A reducer drives a pulley 120 mm below it by a short toothed belt. This piece carries the reducer behind a fixed plate and moves it up to tension the belt. Heights count from the reducer's axis.

- Reducer: 80 mm square face, 60 mm pilot 3 mm high, four M6 threads 9 mm deep on a 70 mm circle.
- Fixed plate: 12 mm thick, 76 mm wide, top edge at +48 mm. Four M6 screws come through its slots from the front, with 4 mm of movement up and down.
- The belt pulls down with about 850 N at the drive's peak.
- The tension is set with a spanner and must not slip back.

100 a year, for rented machines that are serviced on site.

The four screws clamp the fixed plate, this plate and the reducer together, so this plate needs only clearance holes (6.4 mm) and a bore for the pilot (60.04 mm). It is 8 mm thick, so the pilot stays inside it.

To lift the reducer, a lug stands forward over the fixed plate's top edge. An M6 jack screw through it bears on that edge, in the middle of its 12 mm thickness. The lug begins 6 mm above the edge, so 2 mm is left at the bottom of the slots. A lock nut holds the setting.

Plate and lug are milled from one piece of 6061-T6. The jack pushes 6 mm in front of the lug's root: 850 × 6 = 5.1 Nm. On a root 10 mm thick and at least 30 mm wide that is about 10 MPa. The plate narrows toward the lug.

CAD program (CadQuery, mm):

```python
"""Motor plate. Carries the reducer; the jack screw in its lug bears on the fixed plate and tensions the belt."""

import cadquery as cq

LEAD_IN = 0.5
PILOT_PLAY = 0.04
REDUCER_PILOT = 60
REDUCER_CIRCLE = 70
REDUCER_CLEAR = 6.4
REDUCER_HOLES = [(i * REDUCER_CIRCLE / 8**0.5, j * REDUCER_CIRCLE / 8**0.5) for i in (-1, 1) for j in (-1, 1)]
TRANSFER_C = 120
PLATE_W = 76
PLATE_T = 12
PLATE_TOP = 168
SLIDE_T, SLIDE_BELOW, LUG_W, LUG_GAP, LUG_T = 8, 40, 30, 6, 10


def mirrored(half):
    return half + [(-a, b) for a, b in reversed(half) if a]


LUG_Y = PLATE_TOP - TRANSFER_C + LUG_GAP

slide_outline = mirrored([(PLATE_W / 2, -SLIDE_BELOW), (PLATE_W / 2, SLIDE_BELOW), (LUG_W / 2, LUG_Y + LUG_T)])

above_slide = (
    cq.Workplane("XY")
    .box(2 * PLATE_W, 2 * PLATE_W, PLATE_T, centered=(True, False, False))
    .translate((0, LUG_Y - 2 * PLATE_W, 0))
)

plate = (
    cq.Workplane("XY", origin=(0, 0, -SLIDE_T))
    .polyline(slide_outline)
    .close()
    .extrude(SLIDE_T + PLATE_T)
    .edges("|Z")
    .fillet(4)
    .cut(above_slide)
)

plate = (
    plate.copyWorkplane(cq.Workplane("XY"))
    .circle((REDUCER_PILOT + PILOT_PLAY) / 2)
    .cutBlind(-SLIDE_T)
    .faces("<Z")
    .edges(cq.selectors.RadiusNthSelector(-1))
    .chamfer(LEAD_IN)
)

plate = (
    plate.copyWorkplane(cq.Workplane("XY"))
    .pushPoints(REDUCER_HOLES)
    .circle(REDUCER_CLEAR / 2)
    .cutBlind(-SLIDE_T)
)

jack_screw = cq.Workplane("XZ", origin=(0, LUG_Y + LUG_T, PLATE_T / 2)).circle(6 / 2).extrude(LUG_T)

result = plate.cut(jack_screw)
```
